A 3.7 kg benchtop centrifuge stands on four of these feet, which must keep it from walking when a tube has been forgotten.

- The machine's floor is a 4 mm steel plate with a plain 6 mm hole for each foot. The foot goes in from below.
- The plate's underside lies 9.5 mm above the bench.
- Each foot carries up to 25 N, which includes a 50 N push on the lid.
- An out-of-balance rotor shakes the plate with an estimated 0.6 N. The foot should hold to a smooth bench against this.
- When the machine is lifted off the bench, the feet must stay in the plate.
- Benches are wiped with 70% ethanol, at 2 to 40 °C.
- 80,000 feet a year.

Holding to the bench and staying in the plate both call for a soft, tough material, so the foot is one TPU moulding with a suction cup below and a snap head above.

The cup is 26.5 mm across. Even a full vacuum under it could pull with only 0.1 MPa x 552 mm² = 55 N. That puts 2 MPa on the 6 mm neck.

The neck fills the plate's hole and is as long as the plate is thick, 4 mm. Above it the head widens to 7.6 mm, so 0.8 mm all round must squeeze through the hole. Its tip tapers to 4 mm to find the way in. Below the plate an 11 mm column carries the weight on a shoulder, 9.5 mm above the bench.

Shoulder, neck and head undercut each other, so the mould splits lengthwise. A slide from below forms the cup and the blind hole up the column.

The model, in FreeCAD:

```python
"""Foot. A suction cup, pressed nearly flat, with a head that snaps through the base."""

import FreeCAD as App
import Part
from FreeCAD import Vector

CROWN = [(9.5, -131, 121, 113), (45, -129, 113, 111.5), (74, -104, 123, 106.5), (114, -85, 99, 87.5), (126, -36, 44, 38), (126, 4, 4, 0)]
RIM_Z = CROWN[0][0]
CUP_D, FOOT_HOLE = 26.5, 6
BASE_Z = RIM_Z
BASE_T = 4
BASE_TOP = BASE_Z + BASE_T

r, neck = CUP_D / 2, FOOT_HOLE / 2
rim = Part.makePolygon([Vector(r - 1.5, 0, 0), Vector(r, 0, 0), Vector(r, 0, 0.7)])
outside = Part.Arc(Vector(r, 0, 0.7), Vector(9.5, 0, 3.9), Vector(5.5, 0, 5.8)).toShape()
head = Part.makePolygon([Vector(x, 0, z) for x, z in [
    (5.5, 5.8), (5.5, BASE_Z), (neck, BASE_Z), (neck, BASE_TOP), (neck + 0.8, BASE_TOP), (neck + 0.8, BASE_TOP + 0.8),
    (neck - 1, BASE_TOP + 3.5), (0, BASE_TOP + 3.5), (0, 8), (1.8, 8), (2.2, 3)]])
inside = Part.Arc(Vector(2.2, 0, 3), Vector(7, 0, 2.2), Vector(r - 1.5, 0, 0)).toShape()

profile = Part.Face(Part.Wire(rim.Edges + [outside] + head.Edges + [inside]))
foot = profile.revolve(Vector(0, 0, 0), Vector(0, 0, 1), 360)

result = foot
Part.show(result)
```
